A hollow shaft joins motor, gear input and brake in a robot joint, and turns at up to 2000 rpm with 4.9 N m. Distances run from its gear end. There a wave generator is held by four M4 screws on a 51.5 mm circle and centred by its own recess, 67.4 mm wide and 1.4 deep. A 65 x 80 x 7 bearing starts at 2 mm, a magnet ring of 62 mm bore and 36 mm length at 15, and a 30 x 42 x 7 bearing at 57, followed by a pressed brake hub, bored 29.98 mm, up to 74.6.

Through the middle passes a slow 25 mm tube. A 25 x 38 x 7 lip seal at the gear end and a 25 x 37 x 7 bearing at 41.5 mm sit between tube and shaft. The joint runs warm. We need 1200 a year.

Three bearings sit on or in this shaft, and they must keep their fits when the joint warms up. Steel grows with them and aluminium would not, so I use C45, turned, with the three bearing seats ground. In a square corner a wheel would leave a radius, and one over some 0.3 mm can hold such a thin bearing off its shoulder. So each seat ends there in an undercut, 0.2 mm deep and 2 mm wide, turned before grinding. Each 7 mm bearing keeps almost 5 mm of seat.

The outside steps down from the gear end: a 67.4 mm collar that centres the wave generator and stops the front bearing, the 65 mm seat, 62 mm for the magnets, then 30 mm for rear bearing and brake hub. Everything on the outside slides on from one end except the wave generator.

Inside, a 38 mm bore takes the seal and lets the support bearing through to its 37 mm seat, which ends at a shoulder. Beyond it the bore is 26 mm, half a millimetre clear of the tube all round. That leaves a 2 mm wall under the brake hub, and 1.8 mm in the rear bearing's undercut. At 4.9 N m it sees about 2 MPa, and 2.4 in the undercut. The hub's press loads it far more: 0.03 mm of interference would squeeze the wall with about 250 MPa if the hub didn't give at all, and with less as it does. C45 bears some 300 MPa, so the thin end is no concern. The four M4 threads are blind, to keep grease in.

The model, in build123d:

```python
"""Large rotor shaft. Steel, so that it grows with its bearings; it carries wave generator, magnets, brake and motor encoder. Its gear end lies at z = 93.6, and z runs from there toward the brake"""

from dataclasses import dataclass
from typing import NamedTuple
from build123d import *

SLIP = 0.02
SEAT = 0.005  # on the radius of an outside bearing seat, k5, and off that of the 37 mm bore, M6
LEAD = 0.5  # lead-in chamfer
EDGE = 0.3  # broken edge
UNDERCUT = (0.2, 2)  # depth and width, at the shoulder of a ground seat; turned before grinding
WASHER = 0.5  # sealing washer
PITCH = {2.5: 0.45, 3: 0.5, 4: 0.7, 5: 0.8, 6: 1, 8: 1.25, 10: 1.5}
CAP_WALL = 2
DRIVE_BOARD = 2
NUT_Z = 0.5
NUT_THICK = 2.5
PRESSURE_PLATE, LINING, COLLAR = 1, 0.5, 1.4


class Gear(NamedTuple):
    """Strain wave cup set with a hollow wave generator"""
    size: int
    d: float
    width: float
    circle: float
    screw: int
    cup: float
    boss: float
    bore: float
    boss_circle: float
    lasting: int
    peak: int
    momentary: int  # in an emergency stop
    grams: tuple


class Roller(NamedTuple):
    """Bolted crossed roller bearing"""
    bore: int
    d: int
    width: int
    race: float
    count: int
    inner_circle: float
    outer_circle: float
    screw: int
    grams: tuple


class Motor(NamedTuple):
    """Frameless 48 V torque motor"""
    d: int
    stack: int
    coil: float
    gap: float
    bore: int
    rim: float
    slots: int
    torque: float
    amps: float
    grams: tuple


class Ball(NamedTuple):
    """Sealed thin section ball bearing"""
    bore: int
    d: int
    width: int
    grams: int


class Stack(NamedTuple):
    """Hollow shaft, brake, encoders and board"""
    name: str
    tube: int
    tube_foot: int
    tube_bore: int
    seal: tuple  # outer diameter, width
    support: Ball
    rear: Ball
    hub: tuple  # thread, across flats
    nut: tuple  # diameter, across flats
    disc: int  # the clutch's friction faces
    star: tuple  # tip radius, thickness, width of a tooth
    spring: tuple  # outer diameter, fitted height
    solenoid: tuple  # length, width, height
    bolt: tuple  # diameter, height of its axis, length of the release knob
    bolt_spring: float  # newtons
    ring: tuple  # outer radius of the output ring, both radii of the motor ring, thickness
    tracks: tuple  # pole pairs and pole width of the output ring, and of the motor ring
    posts: tuple  # circle radius, lower post, upper post
    board: float
    board_bore: float
    notch: float  # radius to which the wire notches reach


class Coupling(NamedTuple):
    """A skirt over a spigot, with a circle of radial countersunk screws and a dowel that clocks it."""
    r: float
    skirt: float
    wall: float
    depth: float
    screw: int
    length: int
    count: int
    dowel: int

    @property
    def fit(self):
        return self.r - self.skirt

    @property
    def bore(self):
        return self.fit - self.wall


@dataclass
class Module:
    """One size of joint. z runs along its axis from the output face to the cap; the port for the neighbour looks along +x."""
    name: str
    output: Coupling
    port: Coupling
    port_x: float
    port_z: float
    wall: float
    web: float
    band: float
    hub: float
    plate: float
    seam: float
    rim_slant: float
    cap_round: float
    gear: Gear
    roller: Roller
    motor: Motor
    front: Ball
    stack: Stack
    lengths: dict
    cam_screw: int
    spring: tuple  # thickness and free height of the brake's disc spring
    bush: float  # outer diameter of the grommet that grips the wires

    def __post_init__(self):
        self.r = self.output.r
        self.room = self.r - self.wall
        self.teeth = self.gear.size * 2.54 / 2  # pitch radius
        self.z_roller = self.output.depth + self.web
        self.z_hub = self.z_roller + self.roller.width
        self.z_cup = self.z_hub + self.hub
        self.z_spline = self.z_cup + self.gear.cup
        self.z_plate = self.z_spline + self.gear.width
        self.z_carrier = self.z_plate + self.plate
        self.z_stator = self.z_plate + self.front.width + 2 + self.motor.coil
        self.z_roof = self.z_stator + self.motor.stack + self.motor.coil + 1
        self.z_rear = self.z_roof + 1
        self.z_top = self.z_rear + self.stack.rear.width
        self.z_deck = self.z_top + (BRAKE_PLATE if self.stack is WRIST_STACK else 0)
        self.z_support = self.z_stator + self.motor.stack - 0.5 - self.stack.support.width
        self.z_spring = self.z_top + NUT_Z + NUT_THICK
        self.z_pressure = self.z_spring + self.stack.spring[1]
        self.z_star = self.z_pressure + PRESSURE_PLATE + LINING
        self.z_collar = self.z_star + self.stack.star[1] + LINING
        self.z_end = self.z_collar + COLLAR  # of rotor shaft and brake hub
        self.z_board = self.z_deck + self.stack.posts[1]
        self.z_well = self.z_board + DRIVE_BOARD + self.stack.posts[2]
        self.z_cap = self.z_well + CAP_WALL + WASHER + 1.7
        self.z_band = self.output.depth + 1.3
        self.collar = self.front.bore / 2 + 1.2
        self.cam_circle = (self.stack.seal[0] + self.front.bore) / 2
        self.lead_z = self.z_roof + 0.1 - self.motor.coil / 2


BRAKE_PLATE = 3
ARM_STACK = Stack("Arm", tube=25, tube_foot=22, tube_bore=20, seal=(38, 7), support=Ball(25, 37, 7, 22), rear=Ball(30, 42, 7, 26), hub=(35, 33), nut=(44, 41), disc=48,
                  star=(28, 3, 7.5), spring=(48, 1.2), solenoid=(18, 16, 12), bolt=(5, 7, 1.5), ring=(17.2, 21, 28, 2.5), tracks=((32, 1.5), (64, 1.28)),
                  bolt_spring=1.2, posts=(40, 15, 25), board=52, board_bore=6.5, notch=42)
WRIST_STACK = Stack("Wrist", tube=15, tube_foot=14, tube_bore=12, seal=(21, 3), support=Ball(15, 21, 4, 4), rear=Ball(20, 27, 4, 6), hub=(24, 22.5), nut=(30, 28), disc=34,
                    star=(21.6, 2, 6), spring=(33, 0.7), solenoid=(14, 11, 7), bolt=(3, 3.5, 0), ring=(14.5, 15, 22, 2), tracks=((32, 1.28), (32, 2)),
                    bolt_spring=0.35, posts=(32.5, 10, 15), board=36.5, board_bore=5, notch=30)
LARGE_FACE = Coupling(73, 5, 8, 13, 5, 12, 12, 4)
LARGE = Module("Large", LARGE_FACE, LARGE_FACE, port_x=76, port_z=106, wall=4.5, web=8, band=11, hub=14, plate=4, seam=180, rim_slant=12, cap_round=12,
               gear=Gear(40, 135, 17, 120, 6, 28.6, 64, 32, 50, 372, 568, 1080, (850, 340, 420)), roller=Roller(55, 120, 15, 85, 8, 65, 105, 5, (631, 369)),
               motor=Motor(100, 32, 6, 75, 62, 2.5, 24, 4.9, 20, (544, 355, 334)), front=Ball(65, 80, 7, 66), stack=ARM_STACK,
               lengths=dict(roller=18, output=35, cup=20, spline=35, cam=12, solenoid=8), cam_screw=4, spring=(0.7, 1.7), bush=17)
OVER = Rot(180, 0, 0)


class Holes(NamedTuple):
    """Like holes. Each place lies on the face, its z pointing out of it."""
    name: str
    places: list
    d: float
    depth: float
    kind: str = "drill"  # or tap, ream
    blind: bool = False
    counterbore: tuple = ()  # diameter, depth
    countersink: float = 0
    fine: float = 0  # pitch, if not coarse

    @property
    def pitch(self):
        return self.fine or PITCH[self.d]

    @property
    def drill(self):
        """Diameter and full depth of the drilled hole."""
        if self.kind == "tap":
            return round(self.d - self.pitch, 2), self.depth + 1.6 * self.pitch * self.blind
        if self.kind == "ream":
            return round(self.d) - 0.25, self.depth + 0.6 * self.blind
        return self.d, self.depth


def cut_holes(patterns):
    """Cuts hole patterns into the part that is being built."""
    for holes in patterns:
        d, depth = holes.drill
        corners = [(0, EDGE)]
        if holes.counterbore:
            wide, deep = holes.counterbore
            corners += [(wide / 2, EDGE), (wide / 2, -deep), (holes.d / 2, -deep)]
        elif holes.countersink:
            corners += [(holes.countersink / 2 + EDGE, EDGE), (holes.d / 2, (holes.d - holes.countersink) / 2)]
        else:
            corners += [(holes.d / 2, EDGE)]
        corners += [(holes.d / 2, -holes.depth)]
        if depth > holes.depth:
            corners += [(d / 2, -holes.depth), (d / 2, -depth)]
        corners += [(0, -depth - 0.3 * d * holes.blind)]
        tool = revolve(half_section(*corners), Axis.Z, mode=Mode.PRIVATE)
        with Locations(*holes.places):
            add(tool, mode=Mode.SUBTRACT)


def outline(plane, *corners):
    """A closed sketch. A third number at a corner is its chamfer, or its radius if negative."""
    with BuildSketch(plane) as sketch:
        Polygon(*[corner[:2] for corner in corners], align=None)
        for u, v, size in (corner for corner in corners if len(corner) == 3):
            vertex = sketch.vertices().sort_by_distance((u, v, 0))[0]
            chamfer(vertex, size) if size > 0 else fillet(vertex, -size)
    return sketch.sketch


def half_section(*corners):
    return outline(Plane.XZ, *corners)


def at_angles(r, z, angles, up=True):
    return [Rot(0, 0, angle) * Pos(r, 0, z) * (Location() if up else OVER) for angle in angles]


def bolt_circle(circle, z, count, up=True, start=0.0):
    return at_angles(circle / 2, z, [start + 360 * k / count for k in range(count)], up)


def undercut(seat, z, side, stock):
    """From the shoulder at z to the ground seat. side: 1 on the outside, with the seat above its shoulder, -1 in a bore, with the seat below it."""
    deep, wide = UNDERCUT
    floor = seat - side * (deep + stock)
    return (floor, z, -deep), (floor, z + side * (wide - deep)), (seat, z + side * wide)


def rotor_shaft_section(j, stock=0.0):
    """stock: what is ground off the three bearing seats."""
    s, low, magnets, shoulder = j.stack, j.z_plate - 2, j.z_stator - 2, j.z_support + j.stack.support.width
    front, seat, rear = j.front.bore / 2 + SEAT + stock, j.motor.bore / 2 - SLIP, s.rear.bore / 2 + SEAT + stock
    bore, support, relief = s.tube / 2 + 0.5, s.support.d / 2 - SEAT - stock, s.support.d / 2 - 1.2
    mouth = [(support, j.z_support, EDGE), (s.seal[0] / 2, j.z_support), (s.seal[0] / 2, low, EDGE)] if s.seal[0] > s.support.d else [(support, low, EDGE + stock)]
    return half_section(*mouth, (j.collar, low, EDGE), (j.collar, j.z_plate), *undercut(front, j.z_plate, 1, stock), (front, magnets, EDGE + stock), (seat, magnets),
                        (seat, magnets + j.motor.stack + 4, LEAD), (rear + 1.2 - stock, magnets + j.motor.stack + 4), (rear + 1.2 - stock, j.z_rear), *undercut(rear, j.z_rear, 1, stock),
                        (rear, j.z_end, EDGE + stock), (bore, j.z_end), (bore, shoulder + 0.5), (relief, shoulder + 0.5), (relief, shoulder), *undercut(support, shoulder, -1, stock))


def rotor_shaft_holes(j):
    depth = j.lengths["cam"] - j.cam_screw + 1.5 * PITCH[j.cam_screw]
    return [Holes("wave generator threads", bolt_circle(j.cam_circle, j.z_plate - 2, 4, False), j.cam_screw, depth, "tap", True)]


j = LARGE
section = rotor_shaft_section(j)
holes = rotor_shaft_holes(j)

with BuildPart() as piece:
    revolve(section, Axis.Z)
    cut_holes(holes)

result = piece.part
```
